Closes the rod end of an air cylinder, and seals and guides the rod. Depths run inward from the cylinder's front face.

- Cylinder: 67 mm entry to a shoulder at 8.2, then a 65 mm seat. A circlip lies from 4.5 to 7.0; squeezed for fitting, its lugs reach in to 51.6 mm diameter.
- Rod: 16 mm. A neck with spanner flats at its front reaches 5.8 at rest and 7.0 in a hard stop, and must not touch the seal.
- To carry: rod seal with wiper 16 x 24 x 6, bush 16 x 18 x 15, O-ring 62 x 1.5.
- Buffer ring: seats at 13, is 6 high, and has an inner bead of 32.8 mm diameter, 2.2 high.
- Piston: stops at 19, or 17.8 in a hard stop. Its face has a 28 mm recess, 13.5 deep.
- Loads: 10 bar; blows estimated at 9.1 kN, outward.
- 1,500 a year.

Rod seal, bush and seat must share one axis, so the cap is turned from 6061-T6 with flange, bush seat and seal groove in one chucking. Then it is anodised.

Air and blows push it outward against the circlip. A 44 mm boss stands through the clip on an R3 foot, because each blow bends the cap there. The foot reaches 50 mm diameter, so the squeezed lugs clear it by 0.8 mm a side. A 0.5 mm chamfer moves the clip's bearing in from the thin rim.

A well 7 mm deep sets the wiper back to 7.5 mm, behind the flats even in a hard stop. The bush sits in a 24 mm nose that dips into the piston's recess, so its 15 mm of length costs no stroke.

The O-ring's groove has a 62.7 mm root, which squeezes the cord by 23% in the seat. A 34 mm barb over a 32.8 mm neck holds the buffer without glue or screws.

The model, in CadQuery:

```python
"""Front cap. z = 0 is its outer face, 0.5 inside the cylinder's front face; z runs inward."""

import math
import cadquery as cq

PLAY = 0.1  # off a cap or spigot that drops into its place
END_PLAY = 0.2  # lets a retaining ring snap in behind what it holds
EDGE = 0.3
LEAD = 0.5  # lead-in of seats and spigots
LEAD_ANGLE = 30
ENTRY_D, ENTRY_DEPTH = 67, 8.2  # the cap's O-ring passes the circlip's groove untouched
SEAT_D = 65
CLIP_T = 2.5
CLIP_EDGE = 4.5
WALL = 13  # from each end of the body to its cap's inner face
CAP_SINK = 0.5  # keeps the caps under the body's end faces
CAP_O_ROOT, CAP_O_W, CAP_O_LAND = 62.7, 2, 1.2  # the ring is stretched by 1% onto this root and squeezed by 23%
CAP_BOSS_D = 44  # stands through the circlip
CAP_ROOT_R = 3  # at the boss's foot, where each blow on the buffer bends the cap
CAP_RELIEF = 0.5  # chamfer that moves the circlip's bearing in from the thin flange's rim
CAP_NOSE, CAP_NOSE_L = 0.25, 0.7
BARB_D, BARB_H, BARB_LEAD, NECK_D, NECK_W = 34, 4, 0.6, 32.8, 2.5  # holds the buffer
ROD_BUSH_D, ROD_BUSH_L, ROD_BUSH_BOSS_D = 18, 15, 24
WELL_D, WELL = 30, 7  # sets the wiper back behind the rod's flats
WIPER_D, WIPER_LIP, GLAND_D, GLAND_W, GLAND_WALL, GLAND_BORE = 20, 1.5, 24, 5, 1.5, 16.6
LEAD_SLOPE = 1 / math.tan(math.radians(LEAD_ANGLE))
LEAD_L = LEAD * LEAD_SLOPE
CAP_T = WALL - CAP_SINK
CAP_BACK, CAP_FLANGE = CLIP_EDGE + CLIP_T - CAP_SINK, ENTRY_DEPTH - END_PLAY - CAP_SINK
GLAND_Y = WELL + WIPER_LIP
ROD_BUSH_Y = GLAND_Y + GLAND_W + GLAND_WALL
FRONT_CAP_L = ROD_BUSH_Y + ROD_BUSH_L

FLANGE_R, CAP_R = (ENTRY_D - PLAY) / 2, (SEAT_D - PLAY) / 2
CAP_OUTER_SIDE = [(CAP_BOSS_D / 2 - LEAD, 0), (CAP_BOSS_D / 2, LEAD), (CAP_BOSS_D / 2, CAP_BACK), (FLANGE_R - CAP_RELIEF, CAP_BACK), (FLANGE_R, CAP_BACK + CAP_RELIEF)]
CAP_INNER_SIDE = [(FLANGE_R, CAP_FLANGE), (CAP_R, CAP_FLANGE), (CAP_R, CAP_T - CAP_NOSE_L), (CAP_R - CAP_NOSE, CAP_T),
                  (BARB_D / 2, CAP_T), (BARB_D / 2, CAP_T + BARB_H - BARB_LEAD * LEAD_SLOPE), (BARB_D / 2 - BARB_LEAD, CAP_T + BARB_H)]
CAP_GROOVES = [(CAP_O_ROOT, CAP_T - CAP_O_LAND - CAP_O_W, CAP_O_W), (NECK_D, CAP_T, NECK_W)]  # for the O-ring and the buffer
FRONT_CAP_NOSE = [(ROD_BUSH_BOSS_D / 2, CAP_T + BARB_H), (ROD_BUSH_BOSS_D / 2, FRONT_CAP_L - EDGE), (ROD_BUSH_BOSS_D / 2 - EDGE, FRONT_CAP_L)]
FRONT_CAP_BORE = [(ROD_BUSH_D / 2 + LEAD, FRONT_CAP_L), (ROD_BUSH_D / 2, FRONT_CAP_L - LEAD_L), (ROD_BUSH_D / 2, ROD_BUSH_Y), (GLAND_BORE / 2, ROD_BUSH_Y)]
FRONT_CAP_MOUTH = [(WELL_D / 2 + LEAD, 0), (WELL_D / 2, LEAD), (WELL_D / 2, WELL), (WIPER_D / 2 + LEAD, WELL), (WIPER_D / 2, WELL + LEAD), (WIPER_D / 2, GLAND_Y)]


def boss_foot(cap):
    reach = CAP_BOSS_D / 2 + 1
    return cap.edges(cq.selectors.BoxSelector((-reach, -reach, CAP_BACK - 0.1), (reach, reach, CAP_BACK + 0.1), boundingbox=True))


gland = [(GLAND_BORE / 2, GLAND_Y + GLAND_W), (GLAND_D / 2, GLAND_Y + GLAND_W), (GLAND_D / 2, GLAND_Y)]
cap = (
    cq.Workplane("XZ")
    .polyline([*CAP_OUTER_SIDE, *CAP_INNER_SIDE, *FRONT_CAP_NOSE, *FRONT_CAP_BORE, *gland, *reversed(FRONT_CAP_MOUTH)])
    .close()
    .revolve(360, (0, 0, 0), (0, 1, 0))
)
cap = boss_foot(cap).fillet(CAP_ROOT_R)
for root, z, width in CAP_GROOVES:
    cap = cap.cut(
        cq.Workplane("XZ")
        .moveTo(root / 2, z)
        .rect(SEAT_D, width, centered=False)
        .revolve(360, (0, 0, 0), (0, 1, 0))
    )

result = cap
```
